This part leads the flux of a permanent magnet to the rear armature of a contactor, which holds the contactor open while the coil is dead. Each unit has two, facing each other across the plunger's axis, so 1,000,000 are needed a year.

Y is measured from that axis, and Z forward from the face on which the armature rests. The armature is 30 mm wide and reaches Y 16. It strikes at Z 0 through a 0.1 mm non-magnetic shim each time the contactor opens, and is then held with an estimated 4.4 N, shared by both parts.

The coil former is 32 mm wide. Its rear face lies at Z 1 and its side at Y 16, with a 0.4 mm chamfer between them. A round hub on the former, 14.2 mm in diameter, projects 0.8 mm rearward round the axis.

The magnet measures 24 x 12 x 2.5 mm and lies between Z 3 and 15. Its outer face rests on another yoke at Y 19.5. Cabinet air reaches 60 °C, and the coil gives off 4.4 W.

The magnet sits beside the coil and the armature behind it, so the flux has to turn a corner. An L does that in one piece: the leg lies under the magnet, and the foot forms the pole face.

DC01 strip is stamped and folded once. It is annealed at 820 °C, because cold working lowers the permeability, then plated with 5 µm of zinc.

The thickness follows from the space. Between former and outer yoke there are 19.5 - 16 = 3.5 mm, and the magnet takes 2.5, which leaves 1 mm. The leg is 15 mm high and ends level with the magnet, so the whole magnet face is backed by iron.

The foot stops 0.3 mm short of the axis. Two feet therefore cover nearly all of the armature outside the hub. Their 14.5 mm notch clears the hub by 0.15 mm all round, and the hub's 0.8 mm stays below the 1 mm foot, clear of the armature.

The bend is 0.6 mm inside and 1.6 mm outside, so it ends before the magnet begins at Z 3.

The model, in build123d:

```python
"""Inner yoke."""

from build123d import *

PLAY = 0.1
YOKE_W = 32
INNER_T, INNER_R, INNER_H, INNER_END_Y = 1, 0.6, 15, 0.3
CORE_D = 14.2
BOBBIN_H = 32
NOTCH_D = CORE_D + 3 * PLAY


def outline(corners):
    """Sketches a polygon; a third number rounds that corner."""
    face = Face(Wire.make_polygon([corner[:2] for corner in corners]))
    for u, v, radius in (corner for corner in corners if len(corner) == 3):
        face = face.fillet_2d(radius, [face.vertices().sort_by_distance((u, v))[0]])
    add(face if face.normal_at().Z > 0 else -face)


inner, outer = BOBBIN_H / 2, BOBBIN_H / 2 + INNER_T
with BuildPart() as yoke:
    with BuildSketch(Plane.YZ):
        outline([(INNER_END_Y, 0), (outer, 0, INNER_R + INNER_T), (outer, INNER_H), (inner, INNER_H), (inner, INNER_T, INNER_R), (INNER_END_Y, INNER_T)])
    extrude(amount=YOKE_W / 2, both=True)
    Hole(NOTCH_D / 2)

result = yoke.part
```
